Strapped down on a quadcopter's deck, a 190 g battery needs a base that stops it sliding and keeps it off the screws. Four M2 button heads, 3.5 mm across and 1.3 mm high, stand on a 25.5 mm square about the middle of the deck. Strap slots begin 15.4 mm fore and aft of the middle, and two more slots begin 12.5 mm to each side; all stay open. Two cooling slots, 3 x 19 mm, run across the deck 3.3 mm fore and aft of the middle and must not be covered. The strap, 20 mm wide, runs under the deck from one strap slot to the other, and so passes beneath both cooling slots. The deck is smooth anodised metal, and the yearly number is 3,000.

Grip and height decide this part. EPDM rubber grips a plastic-wrapped battery well, and 3 mm of it lifts the pack 1.7 mm clear of the screw heads before the strap compresses it.

The outline is a cross, 24.8 mm each way, with its corners cut out round the four heads. It stops 3 mm short of the strap slots and just inside the side slots. Two openings of 3 x 19 mm repeat the deck's cooling slots. They keep the rubber off the slots, but with a battery strapped down the slots are still covered: the pack lies across the openings, and the strap, 1 mm wider than the slots are long, lies against the deck below. No change to the pad can cure that, and since the brief places slots, strap and battery alike, its need for uncovered cooling slots can't be met. The choice is the lead engineer's, before the deck is made: cool the electronics through the two side slots, or give the deck other openings, clear of both strap and battery.

The side slots are the simpler way, as they are in the deck already. They begin 2.5 mm outside the strap's edge, and the pad stops short of them and holds the battery up to 3 mm above them, so air can pass through and out beneath the pack. At 17 x 4 mm each they open 136 mm2, against 114 mm2 for the two covered slots. Whether that cools the electronics enough is still to be measured, with a battery strapped down. Neither choice alters the pad, whose openings match the present cooling slots.

The top is covered with 1 mm square dimples, 0.8 mm deep at 1.6 mm pitch, set at 45 degrees, so that edges resist sliding in both directions. The texture rules out plain die cutting. The pad is compression moulded, with the dimples in the cavity and a flat plate behind, which gives a smooth face for the adhesive.

The model, in CadQuery:

```python
"""Battery pad."""

import cadquery as cq

VENT_X, VENT_L, VENT_W = 3.3, 19, 3
SLOT_R = 1
PAD_T, PAD_R, PAD_EDGE = 3, 1, [(12.4, 8.6), (8, 12.4)]  # outer corners of the cross
DIMPLE, DIMPLE_PITCH, DIMPLE_DEPTH = 1, 1.6, 0.8

(x1, y1), (x2, y2) = PAD_EDGE
vents = (
    cq.Workplane("XY")
    .rarray(2 * VENT_X, 1, 2, 1)
    .rect(VENT_W, VENT_L)
    .extrude(PAD_T)
    .edges("|Z")
    .fillet(SLOT_R)
)
pad = (
    cq.Workplane("XY")
    .rect(2 * x1, 2 * y1)
    .extrude(PAD_T)
    .union(cq.Workplane("XY").rect(2 * x2, 2 * y2).extrude(PAD_T))
    .edges("|Z")
    .fillet(PAD_R)
    .cut(vents)
)

# non-slip texture
face = pad.faces(">Z").val()
diagonal = cq.Plane(origin=(0, 0, PAD_T), xDir=(1, 1, 0), normal=(0, 0, 1))


def has_room(point):
    """Whether a dimple at point lies on the face, clear of its edges."""
    v = cq.Vertex.makeVertex(*diagonal.toWorldCoords(point).toTuple())
    return face.distance(v) < 1e-6 and min(w.distance(v) for w in face.Wires()) > 0.9 * DIMPLE


grid = [(i * DIMPLE_PITCH, j * DIMPLE_PITCH) for i in range(-10, 11) for j in range(-10, 11)]
dimples = (
    cq.Workplane(diagonal)
    .pushPoints([p for p in grid if has_room(p)])
    .rect(DIMPLE, DIMPLE)
    .extrude(-DIMPLE_DEPTH)
)

result = pad.cut(dimples)
```
